A 750 W servo motor drives the elbow of a robot arm through a pair of spur gears. Design the one on the motor. Distances count from the motor's flange.

- Shaft: 19 mm, 35 mm long, with a 6 mm key from 8 to 33 and an M6 thread in its end. A 22 mm shoulder ends at 4.
- Its partner has 47 teeth of module 1.5, 20 degrees, 12 mm wide, from 23 to 35. The axes are 57 mm apart.
- The pocket round the gear is 52.5 mm in diameter.
- Torque 2.4 N m, 6 N m at peak, both ways, at up to 3,200 rpm, in grease.
- The arm must repeat its positions closely, so play should be small, but the teeth must never bind.
- Our shop can hob but has no flank grinder. 400 a year.

The centre distance settles the teeth: 2 × 57 / 1.5 - 47 = 29. The tip diameter is then 46.5 mm, 3 mm clear of the pocket all round.

Without a flank grinder, hardening after cutting would leave distorted teeth. I use 42CrMo4 bar that is already quenched and tempered, turn it, and hob it as the last cut. At peak the tooth force is 6 / 0.02175 = 276 N, which gives about 43 MPa at the root, so this steel is ample. Each tooth is 0.08 mm thin for running play.

The teeth are 13.5 mm wide, from 22 to 35.5, and so cover the partner at both ends. A 33 mm hub reaches back to the shoulder at 4 and leaves 4.2 mm over the keyway. The gear ends 0.5 mm beyond the shaft, so a washer under the end screw clamps it against the shoulder.

CAD program (build123d, mm):

```python
"""J3 input gear."""

import math
from typing import NamedTuple
from build123d import *

class Motor(NamedTuple):
    """An AC servo motor with brake and encoder; its shaft points along +z from the flange."""
    name: str
    frame: float
    spigot: float
    spigot_length: float
    circle: float
    screw: int
    flange: float
    shaft: float
    shaft_length: float
    key: float
    end_screw: int
    lengths: tuple  # stator, brake, encoder
    grams: tuple  # stator, rotor, brake, encoder
    sockets: tuple  # mouths of the power and encoder sockets
    out: tuple


class Drive(NamedTuple):
    """A hollow reducer with its spur stage. Its case bears on z = 0, the output is toward +z, the motor toward +x."""
    name: str
    ratio: int
    grams: tuple  # case, output, input
    case: float
    flange: float
    pilot: float
    case_circle: float
    case_screw: tuple
    case_angles: tuple
    output: float
    length: float
    output_circle: float
    output_screw: tuple
    output_angles: tuple
    motor: Motor
    seat: float  # from the case to the motor's flange
    module: float
    teeth: tuple  # input gear, centre gear
    width: float
    shaft: tuple  # outside and bore of the hollow input shaft
    small_screw: int
    tube: tuple  # outside, bore and flange of the cable tube
    seal: float
    grease_way: tuple = ()  # its place on the link's seat
    boss: tuple = (0, 0)  # diameter and height of the input bearing's housing on the output

    @property
    def end(self):
        """Height of the face that carries the cable tube."""
        return self.length + self.boss[1]

    @property
    def offset(self):
        return self.module * sum(self.teeth) / 2

    @property
    def mesh(self):
        """Depth at which the teeth begin."""
        return self.seat - self.motor.shaft_length

    @property
    def cavity(self):
        """Diameter and depth of the room for the centre gear."""
        return self.module * (self.teeth[1] + 2) + 2 * GEAR_ROOM, self.mesh + self.width + self.small_screw + GEAR_ROOM

    @property
    def pocket(self):
        """Diameter and depth of the room for the input gear."""
        return self.module * (self.teeth[0] + 2) + 2 * GEAR_ROOM, self.motor.shaft_length + self.motor.end_screw + GEAR_ROOM + 1


def ring(circle, angles, x=0.0, y=0.0):
    return [(x + circle / 2 * math.cos(math.radians(a)), y + circle / 2 * math.sin(math.radians(a))) for a in angles]


def at_z(z):
    return Plane.XY.offset(z)


LEAD_IN = 0.5
SERVO = "AC servo motor {} 220 V 3000 rpm (5000 at most), {} frame, with 24 V brake and 17-bit absolute encoder"
SEALED_SERVO = SERVO + ", oil seal on the shaft"  # the shafts of J1 to J4 stand in grease, which must not reach the brakes
MOTOR_80 = Motor(SEALED_SERVO.format("750 W", 80), 80, 70, 3, 90, 5, 8, 19, 35, 6, 6, (78, 30, 24),
                 (1650, 650, 550, 150), ((11, 40, -120), (-11, 40, -120)), (0, 1, 0))
TEN = (30, 60, 90, 120, 150, 210, 240, 270, 300, 330)
PAIRS = tuple(c + a for c in (0, 120, 240) for a in (-15, 15))
J3 = Drive("hollow cycloidal reducer, size 140, 69:1, 200 N m, with a grease way through its output", 69, (1150, 2300, 350),
           140, 16, 112, 127, (5, 25), TEN, 104, 50, 82, (8, 25), PAIRS,
           MOTOR_80, 56, 1.5, (29, 47), 12, (44, 28), 3, (25, 21, 44), 35, ring(82, [-60])[0])
GEAR_ROOM, BACKLASH = 3, 0.08
HUB_WALL = 7
KEYWAY = {2: 1, 5: 2.3, 6: 2.8}


def band(circles, inset=0.0):
    """The face inside tangents that run anticlockwise round circles (u, v, r); a negative r is a hollow."""
    circles = [(Vector(u, v), r - inset) for u, v, r in circles]
    if len(circles) == 1:
        return Face(Wire.make_circle(circles[0][1], Plane(circles[0][0])))
    normals = []
    for (a, ra), (b, rb) in zip(circles, circles[1:] + circles[:1]):
        normals.append(math.atan2((b - a).Y, (b - a).X) - math.acos((ra - rb) / (b - a).length))
    edges = []
    for k, (c, r) in enumerate(circles):
        start, end = normals[k - 1], normals[k]
        turn = (end - start) % math.tau if r > 0 else -((start - end) % math.tau)
        arc = [c + Vector(math.cos(a), math.sin(a)) * r for a in (start, start + turn / 2, end)]
        following, radius = circles[(k + 1) % len(circles)]
        edges += [Edge.make_three_point_arc(*arc), Edge.make_line(arc[2], following + Vector(math.cos(end), math.sin(end)) * radius)]
    return Face(Wire(edges))


def disc(circle, inset=0.0):
    return band([circle], inset)


def sharp(points):
    return Face(Wire.make_polygon(points))


def spur_outline(module, teeth):
    """Involute teeth of 20 degrees; one points along +x."""
    pitch, angle = module * teeth / 2, math.radians(20)
    base, root, tip = pitch * math.cos(angle), pitch - 1.25 * module, pitch + module
    radii = [max(base, root) + (tip - max(base, root)) * k / 2 for k in range(3)]
    half = [(math.pi * module / 2 - BACKLASH) / (2 * pitch) + math.tan(angle) - angle - math.tan(a) + a for a in (math.acos(base / r) for r in radii)]
    edges = []
    for k in range(teeth):
        def spot(r, a):
            return Vector(math.cos(a + math.tau * k / teeth), math.sin(a + math.tau * k / teeth)) * r
        rising, falling = [spot(r, -h) for r, h in zip(radii, half)], [spot(r, h) for r, h in zip(radii, half)]
        edges += [Edge.make_three_point_arc(*rising), Edge.make_line(rising[2], falling[2]), Edge.make_three_point_arc(*falling),
                  Edge.make_line(spot(root, half[0]), spot(root, math.tau / teeth - half[0]))]
        if base > root:
            edges += [Edge.make_line(spot(root, -half[0]), rising[0]), Edge.make_line(falling[0], spot(root, half[0]))]
    return Face(Wire(edges))


def turn(profile):
    revolve(Plane.XZ * sharp(profile), Axis.Z)


def input_gear_profile(drive):
    """Along the motor's shaft, from its flange."""
    m = drive.motor
    bore, tip, start, end = m.shaft / 2, drive.module * (drive.teeth[0] / 2 + 1), m.spigot_length + 1, m.shaft_length + 0.5
    hub, teeth = bore + HUB_WALL, end - drive.width - 1.5
    return [(bore + LEAD_IN, start), (hub, start), (hub, teeth), (tip, teeth), (tip, end), (bore, end), (bore, start + LEAD_IN)]


def keyway(m, start, end):
    """Cuts the keyway for that motor's size of shaft into the hub being built."""
    with BuildSketch(at_z(start)) as slot:
        Rectangle(m.shaft / 2 + KEYWAY[m.key], m.key, align=(Align.MIN, Align.CENTER))
    extrude(slot.sketch, end - start, mode=Mode.SUBTRACT)


drive = J3

m, profile = drive.motor, input_gear_profile(drive)
(hub, teeth), (_, end) = profile[2], profile[4]
with BuildPart() as p:
    turn([(min(r, hub), z) for r, z in profile[:3] + profile[4:]])
    extrude(at_z(teeth) * spur_outline(drive.module, drive.teeth[0]).cut(disc((0, 0, m.shaft / 2))), end - teeth, dir=(0, 0, 1))
    keyway(m, 0, end)

result = p.part
```
